At the end of a robot's shoulder travel, a tongue under the swinging arm runs up against a fixed steel screw head on either side. We need the cushion between them.

The tongue is centred 86 mm from the joint axis. At its root it is 16 mm along the arm and 20 mm across, with 3 mm corners, and it narrows 2° a side over its 8 mm height. Above the root is a flat shoulder, 19.7 × 23.7 mm. The screw heads are Ø16, at 90 mm radius, 152.3° either side of the arm's straight-ahead position; they reach from 1 to 11 mm below the tongue's root. Working travel is ±132°, and contact should come one to two degrees later.

A fixed ring of 73.5 mm radius lies inboard, and the base's top is 9 mm below the root. The motor can press with 125 N m. Indoors, dry. 1,200 a year.

A screw head at 90 mm radius meets the flank √(90² − 29²) = 85 mm out along the arm, where 125 N m is 1.5 kN on one flank, pressed in by a round screw head. That calls for a tough elastomer, so I use urethane of 95 Shore A, moulded as a sleeve and bonded over the tongue.

The outside is 42 mm across. With an 8 mm head radius, contact comes asin(29 / 90) = 18.8° before the screw's centre, at 133.5°: 1.5° past the working travel. It leaves a pad 11 mm thick on each flank, where the blows land. Along the arm the walls are only 2 mm, since they just hold the sleeve together. The inner end is then at 76 mm radius, 2.5 mm clear of the ring.

The sleeve is 8 mm high, flush with the tongue's tip and 1 mm above the base. The hole tapers 2° to match the tongue, and the outside has 1° of draft for the mould.

The model, in CadQuery:

```python
"""J1 (shoulder) stop buffer, drawn upside down: z = 0 is at the tongue's root, and z runs down to its tip.

The origin is the tongue's middle, 86 mm from the joint axis, and x runs along the arm.
"""

import cadquery as cq

LUG = (16, 20)
BUFFER = (20, 42)
buffer_h = 8
CORE_DRAFT = 2
CAST_FILLET = 3
SKIN_DRAFT = 1


def pad(size, radius=CAST_FILLET):
    return cq.Sketch().rect(*size).vertices().fillet(radius).reset()


buffer_body = cq.Workplane("XY").placeSketch(pad(BUFFER)).extrude(buffer_h, taper=SKIN_DRAFT)
buffer_core = cq.Workplane("XY").placeSketch(pad(LUG)).extrude(buffer_h, taper=CORE_DRAFT)

result = buffer_body.cut(buffer_core)
```
